Each wheel motor of a small robot car hangs under two cross beams by two brackets, one on each beam and at each end of the motor's flange.

Interfaces, from the line where the beam's underside meets the flange's inner face, at 90°:
- Beam, 1.6 mm thick: an M3 x 6 screw from above, 11.2 mm inboard; a further hole is at 21.2 mm.
- Flange, 2.5 mm thick: two M3 x 6 screws from outside, 7.4 and 17.4 mm down.
- The motor's case runs alongside, 4.2 mm from the screws' centre line. No spanner gets in there.

Loads on a pair of brackets:
- 7 N upward at the tyre, 28 mm outboard of the flange, and 14 mm along the car from one bracket's screws, 36 mm from the other's.
- 0.16 N m of motor torque, taken as a couple 50 mm apart.

Pupils assemble it repeatedly. 80,000 a year.

With no room for a spanner beside the case, the bracket itself must be the nut. I make it of 2 mm DC01 steel and tap all four holes M3: that is four full threads, and a 6 mm screw through the 2.5 mm flange passes right through them. Piercing, tapping and bending all happen in one progressive die, followed by nickel plating.

The case sets the width. It leaves 4.2 mm beside the screw line, so the strip is 8 mm wide and clears it by 0.2 mm.

The worst section is at the beam screw, where 5 mm of width remains. The nearer bracket takes 7 x 36 / 50 = 5 N of the tyre load, which gives 5 x 39.2 = 196 N mm, and the torque adds 3.2 x 11.2 = 36 N mm. On 3.3 mm³ that is 70 MPa, against a yield of at least 140 MPa. The second beam hole lets the bracket take another screw or serve elsewhere in the kit.

The part in CadQuery (millimetres):

```python
"""Motor bracket, drawn upside down: the beam's face is z = 0, and the flange's leg, which hangs down in use, rises from it."""

import cadquery as cq

M3 = 3
BEND_R, TAB_R = 1.2, 1
MOTOR_BRACKET = dict(width=8, t=2, legs=(25.2, 21.4), holes=((11.2, 21.2), (7.4, 17.4)))  # tapped through, four pitches


def bracket(width, t, legs, holes):
    """A bent strip: its outer corner is the x axis, and its first leg lies on z = 0 toward -y."""
    tangent = BEND_R + t
    return (
        cq.Workplane("YZ")
        .moveTo(-legs[0], 0)
        .lineTo(-tangent, 0)
        .tangentArcPoint((0, tangent), relative=False)
        .lineTo(0, legs[1])
        .lineTo(-t, legs[1])
        .lineTo(-t, tangent)
        .tangentArcPoint((-tangent, t), relative=False)
        .lineTo(-legs[0], t)
        .close()
        .extrude(width / 2, both=True)
        .edges("(|Z and <Y) or (|Y and >Z)")
        .fillet(TAB_R)
        .copyWorkplane(cq.Workplane("XY"))
        .pushPoints([(0, -y) for y in holes[0]])
        .circle(M3 / 2)
        .cutBlind(t)
        .copyWorkplane(cq.Workplane("XZ"))
        .pushPoints([(0, z) for z in holes[1]])
        .circle(M3 / 2)
        .cutBlind(t)
    )


result = bracket(**MOTOR_BRACKET)
```
